- Holds one microplate and a priming trough and moves them under a row of dispensing tubes.
- Datum: deck below the plate's centre; x away from the rail, y forward, z up.
- Plate: 85.48 (x) x 127.76 mm (y), underside at z 7.5, play under 0.4 mm a side. Fingers or a gripper take it by its long sides.
- Trough: 82 x 50 mm, corners R4, centred at y -95.5, underside z 3.5; lifted out by hand.
- Rail side: two clips, seats at z 13.5, M3 at x -55.5 and -49, y -68 and 30. Rail axis x -66.
- Far side: two M4 glide screws at x 63.5, y -68 and 30, run on a tape and set the level.
- Drive: a pressed 3 mm pin at y -35, z 4.5, points toward the rail. The driving block's edge is at x -48.
- Load 5 N down. Buffers, detergent, 70% ethanol.
- 400 a year.

Plate, trough, clips and drive pin must keep their places relative to each other, so all their seats are milled in one 12 mm aluminium plate. Black anodising protects it from the liquids.

- **Nest:** 86.2 x 128.4 mm and 6 mm deep, which leaves 0.36 and 0.32 mm a side. A 1 mm bevel leads the plate in. Round reliefs of 6 mm at the corners let a cutter clear them, so the plate does not bind there.
- **Grip:** the sides are cut away over 30 mm at both plate and trough.
- **Floor:** a 68 x 110 mm window leaves a ledge of 9 mm under the plate's rim and saves 44.6 cm³ x 2.7 = 120 g of moving mass.
- **Trough pocket:** 83 x 51 mm, with a 2 mm floor.
- **Lugs:** two pairs, 12 mm wide, reach out to the clips and the glide screws, so the carrier stands on four widely spaced points.
- **Pin:** its hole is reamed to 2.97 mm for a press fit.

The part in build123d (millimetres):

```python
"""Carrier. Its underside is z 0 here, 1.5 mm above the deck; x and y are the brief's."""

from build123d import *

TAPE_X = 330.5
ARM_X = 265
HINGE_Y = 10.5
TUBE_Y = 154
TUBE_MID = 2
RAIL_X = 201
SLIDER_Y = 210
PIN_SEAT = 2.97
HOME = 30
NEST, NEST_FLOOR, NEST_RELIEF, LEAD_IN = (86.2, 128.4), 6, 6, 1  # SBS nest; no separate adaptor
CARRIER_W, CARRIER_Y0, CARRIER_Y1, CARRIER_T, CARRIER_WINDOW, GRIP_W = 92, -125, 70, 12, (68, 110), 30
TROUGH_Y = -95.5
TROUGH = (82, 50)
TROUGH_FLOOR = 2
CARRIER_X = ARM_X + TUBE_MID
CARRIER_Y = HINGE_Y + TUBE_Y - TROUGH_Y - HOME / 2
LUGS, LUG_W, LUG_X0, LUG_X1 = (-68, 30), 12, -59, 68
CLIP_SCREWS = (10.5, 17)
X, Y, Z = Vector(1, 0, 0), Vector(0, 1, 0), Vector(0, 0, 1)
SIDES = (-1, 1)


def at(x, y, z, way=Z, across=None):
    """A place whose z axis points along way."""
    return Plane((x, y, z), across or (Y if way.X else X), way).location


def holes(d, depth, places):
    with Locations(*places):
        Hole(d / 2, depth)


def span(x0, x1, y0, y1, radius=0, mode=Mode.ADD):
    """A rectangle by its edges."""
    with Locations(((x0 + x1) / 2, (y0 + y1) / 2)):
        if radius:
            RectangleRounded(x1 - x0, y1 - y0, radius, mode=mode)
        else:
            Rectangle(x1 - x0, y1 - y0, mode=mode)


def carrier_outline():
    with BuildSketch() as outline:
        span(-CARRIER_W / 2, CARRIER_W / 2, CARRIER_Y0, CARRIER_Y1)
        for y in LUGS:
            span(LUG_X0, LUG_X1, y - LUG_W / 2, y + LUG_W / 2)
        fillet(outline.vertices(), 3.5)
    return outline.sketch


NEST_CORNERS = [(i * (NEST[0] / 2 - 1.5), j * (NEST[1] / 2 - 1.5)) for i in SIDES for j in SIDES]

with BuildPart() as carrier:
    extrude(carrier_outline(), CARRIER_T)
    with BuildSketch(Plane.XY.offset(NEST_FLOOR)):
        Rectangle(*NEST)
        with Locations((0, 0), (0, TROUGH_Y)):  # the sides are open to fingers or a gripper at plate and trough
            Rectangle(CARRIER_W, GRIP_W)
        with Locations(*NEST_CORNERS):
            Circle(NEST_RELIEF / 2)
    extrude(amount=CARRIER_T, mode=Mode.SUBTRACT)
    with BuildSketch(Plane.XY.offset(CARRIER_T)):
        RectangleRounded(NEST[0] + 2 * LEAD_IN, NEST[1] + 2 * LEAD_IN, 3 + LEAD_IN)
    extrude(amount=-LEAD_IN, taper=45, mode=Mode.SUBTRACT)
    with BuildSketch():
        RectangleRounded(*CARRIER_WINDOW, 8)
    extrude(amount=NEST_FLOOR, mode=Mode.SUBTRACT)
    with BuildSketch(Plane.XY.offset(TROUGH_FLOOR)), Locations((0, TROUGH_Y)):
        RectangleRounded(TROUGH[0] + 1, TROUGH[1] + 1, 3.5)
    extrude(amount=CARRIER_T, mode=Mode.SUBTRACT)
    holes(3, 9, [(RAIL_X - CARRIER_X + x, y, CARRIER_T) for x in CLIP_SCREWS for y in LUGS])
    holes(4, CARRIER_T, [(TAPE_X - CARRIER_X, y) for y in LUGS])
    holes(PIN_SEAT, 8, [at(-CARRIER_W / 2, SLIDER_Y - CARRIER_Y, NEST_FLOOR / 2, X)])

result = carrier.part
```
